Two bearings on a motor shaft need their inner rings held apart, so that one locknut can clamp them both. Zero is the front face of the rear bearing; the front bearing starts at 101 mm.

The shaft between them is ground to 34.96 mm h6. The inner ring's shoulder is 38.2 mm across at the rear bearing and 45.4 mm at the front one; don't touch the seals outside those. The fixed parts round it come in to 45 mm diameter.

The part turns at up to 3,800 rpm and passes 2,500 N of propeller thrust, on top of the nut's clamping force. It is fitted after the rotor has been balanced, and may add no more than 30 g mm of unbalance. It runs near 100 °C. One per motor, 100 a year.

Unbalance rules this tube. With a 35 mm H8 bore it can sit off centre by half of at most 0.095 mm of play. At 334 g that is 16 g mm. If its outside runs 0.01 mm off the bore's axis, that adds 11 g mm, for 27 in all. So bore and outside are turned in one chucking, and the part is then cut off and faced to 101 mm.

The outside is 42 mm, which leaves 1.5 mm to the nearest fixed part and a 3.5 mm wall. At the front it fits within the 45.4 mm shoulder as it is. At the rear a 1.9 mm chamfer brings the face down to 38.2 mm, so it bears on the inner ring and misses the seal.

That rear face has about 150 mm² of contact, so the thrust adds 2,500/150 = 17 MPa. Mild steel S235 carries it, and grows with the shaft as both warm up.

The model, in OpenSCAD:

```openscad
// Spacer.

$fn = 96;

EDGE = 0.3;
FRONT_BEARING = [35, 72, 27, 45.4];  // 3207, two rows: 4,000 h at top speed, top thrust and a hub moment of 200 N m
FRONT_BEARING_Z = 116;
REAR_BEARING = [30, 55, 13, 38.2];  // 6006
REAR_BEARING_Z = 2;
SPACER_D = 42;
SPACER_REAR_EDGE = 1.9;  // each end has its bearing's abutment
SPACER_FRONT_EDGE = 0.2;
SPACER_Z = REAR_BEARING_Z + REAR_BEARING[2];
SPACER_L = FRONT_BEARING_Z - SPACER_Z;

bore = FRONT_BEARING[0];

module spacer() {
    rotate_extrude()
        polygon([
            [bore / 2, EDGE],
            [bore / 2 + EDGE, 0],
            [SPACER_D / 2 - SPACER_REAR_EDGE, 0],
            [SPACER_D / 2, SPACER_REAR_EDGE],
            [SPACER_D / 2, SPACER_L - SPACER_FRONT_EDGE],
            [SPACER_D / 2 - SPACER_FRONT_EDGE, SPACER_L],
            [bore / 2 + EDGE, SPACER_L],
            [bore / 2, SPACER_L - EDGE]
        ]);
}

spacer();
```
